A simulator's rider needs an emergency stop beside the left hip, and this part holds it on the upright side of the seat's plinth. Measured from the centre of a 13 mm lead hole in that side, there are M6 threads at ±22 mm across and ±19 mm up and down, and the deck lies 40 mm below. The stop station is 68 mm square and must stand level, 113 mm above the hole, its centre 44 mm out from the side; it takes M4 screws at (−27, −20) and (27, 20) and its lead through the middle of its floor. An M12 × 1.5 gland guards the lead at each end, and a fist may strike the button with 300 N. Sixty a year.

A level seat on an upright wall calls for an angle, so I cut a strip of 4 mm S235 by laser and fold it once. At 70 wide it backs the whole station. The shelf runs out 78 mm, to the station's outer edge, and the upright ends 9 mm above the deck. Left square, the shelf's two outer corners would be sharp steel where a hip or a hurried hand passes, so they are rounded to 5 mm, and the cut edges round the shelf and down the upright's sides are broken by 0.3 mm.

A blow of 300 N acts about 42 mm from the upright's middle, which makes 12.6 N·m. The weakest line runs through the upper pair of 6.6 mm holes: 56.8 × 4²/6 = 151 mm³, so 83 MPa.

The glands screw into threads in the sheet, one in the upright over the plinth's hole and one under the station. Between them the lead runs in the open for only a short way, under the shelf. The station's M4 screws also find their threads in the 4 mm sheet, so there are no loose nuts.

CAD program (CadQuery, mm):

```python
"""Stop bracket. On the plinth's left cheek.

Drawn where it stands in the simulator: x points forward, y to the rider's left, z up from the floor.
The centre of the lead hole in the plinth's side is at (-20, 284, 487).
"""

import cadquery as cq

CLEAR = {3: 3.4, 4: 4.5, 5: 5.5, 6: 6.6, 8: 9, 10: 11, 12: 13.5}
EDGE_BREAK = 0.3  # on the cut edges of sheet that a hand meets
STATION = 68
STATION_SCREWS = [(-27, -20), (27, 20)]
PILOT_STOP = (-20, 328, 600)  # beside the pilot's left hip
BRACKET_W, BRACKET_T, BRACKET_FOOT, BRACKET_LEAD_Z = 70, 4, 456, 487
BRACKET_SCREWS = [(PILOT_STOP[0] + x, z) for x in (-22, 22) for z in (468, 506)]
GLAND_D = 12
PLINTH_W = 568

(x, y, top), cheek = PILOT_STOP, PLINTH_W / 2
shelf_end = y + STATION / 2
bend = 2 * BRACKET_T  # outside radius; the inside radius is the sheet's thickness

bracket = (
    cq.Workplane("YZ", origin=(x, 0, 0))
    .moveTo(shelf_end, top)
    .lineTo(cheek + bend, top)
    .tangentArcPoint((cheek, top - bend), relative=False)
    .lineTo(cheek, BRACKET_FOOT)
    .lineTo(cheek + BRACKET_T, BRACKET_FOOT)
    .lineTo(cheek + BRACKET_T, top - bend)
    .tangentArcPoint((cheek + bend, top - BRACKET_T), relative=False)
    .lineTo(shelf_end, top - BRACKET_T)
    .close()
    .extrude(BRACKET_W / 2, both=True)
)
bracket = bracket.edges("|Z").edges(">Y").fillet(5)  # the shelf's outer corners, beside the rider's hip
# from the shelf's outer end the chamfers run on round the corners and down the upright's sides
bracket = bracket.edges("|X").edges(">Y").chamfer(EDGE_BREAK)
bracket = (
    bracket.faces("<Y")
    .workplane(origin=(0, cheek, 0))
    .pushPoints(BRACKET_SCREWS)
    .hole(CLEAR[6])
    .pushPoints([(x, BRACKET_LEAD_Z)])
    .hole(GLAND_D)
)
bracket = (
    bracket.faces(">Z")
    .workplane(origin=PILOT_STOP)
    .pushPoints([(0, 0)])
    .hole(GLAND_D)
    .pushPoints(STATION_SCREWS)
    .hole(4)
)

result = bracket
```
